The installer brings one cable per phase, 14 to 2 AWG, copper or aluminium, and clamps it with a screwdriver from the front of the box. This part is the terminal that receives it, at 60 A.

It stands on a copper strap, 13 mm wide and 5 mm thick. An M5 × 12 screw comes up through strap and washer from behind, and enters the terminal by 6.5 mm. The cable arrives parallel to the strap, from the box's end.

A slotted M8 set screw, 16 mm long, with a chamfered flat point of 5.5 mm, does the clamping. While it is tightened, two moulded cheeks must keep the terminal from turning: they are 13.6 mm apart, 12 mm long, and rise 3 mm above the strap. The cable's strands must not touch the fixing screw or get caught in its thread.

Plan for 4,500 a year in dry indoor service.

Everything this terminal needs is a straight hole, one of them with a flat floor, so I saw it from 13 mm square aluminium bar, drill, mill and tap it. Aluminium suits both kinds of cable, and the tin plating protects its joints with copper.

The 13 mm square stands between the cheeks with 0.3 mm on each side. Its flat flanks bear on them, so the set screw's torque does not reach the fixing screw.

A 9 mm cross bore takes 2 AWG, whose strands measure about 7.4 mm, and leaves 2 mm walls. The set screw comes in from the top, square to the bore, with 7 mm of thread above it.

The bore's floor is 12 mm above the strap. Below it the M5 thread is 7.8 mm deep and its drilling 9.2 mm, which leaves 2.8 mm of solid metal under the cable, and 1.5 mm where the drill's point runs deeper. The fixing screw, 6.5 mm in, never comes near the strands.

The total height is 28 mm. From the top to the floor is then 16 mm, the length of the set screw. But in a plain round bore the screw's flat point jams on the sides 1.2 mm above the floor. That still pinches a solid 14 AWG wire, 1.6 mm thick. The strands of a stranded one, 2.1 mm² of copper in a gap of about 5 mm², can spread and stay loose, and a loose cable overheats. So I mill the drilled bore's lower half out to a flat floor, 9 mm from side to side, with a 4 mm end mill that leaves corners of 2 mm radius. The point then comes down to the floor. The room left under its chamfer, about 1.3 mm², is too small for the 2.1 mm² of copper, so the strands are pinched.

CAD program (CadQuery, mm):

```python
"""Lug."""

import cadquery as cq

M5 = 5
LUG = 13
LUG_H = 28
LUG_BORE = 9
LUG_FLOOR = 12
FLOOR_CORNER = 2  # left by a 4 mm end mill
SET_SCREW = 8
LUG_THREAD = 7.8
LUG_DRILL = 9.2


def wire_seat(body, floor, top):
    """The cable's bore, along x, and the set screw's thread in its roof; its floor is flat, to let the screw's point down, and stays whole."""
    half, corner = LUG_BORE / 2, FLOOR_CORNER
    axis = floor + half
    bore = cq.Workplane("YZ").center(0, axis).moveTo(-half, 0).threePointArc((0, half), (half, 0))
    bore = bore.lineTo(half, corner - half).tangentArcPoint((-corner, -corner))
    bore = bore.lineTo(corner - half, -half).tangentArcPoint((-corner, corner)).close().extrude(LUG, both=True)
    return body.cut(bore).faces(">Z").workplane().hole(SET_SCREW, top - axis)


lug = cq.Workplane("XY").box(LUG, LUG, LUG_H, centered=(True, True, False))
lug = wire_seat(lug, LUG_FLOOR, LUG_H)
lug = lug.faces("<Z").workplane().hole(M5, LUG_THREAD)
lug = lug.faces("<Z").workplane().hole(M5 - 0.8, LUG_DRILL)

result = lug
```
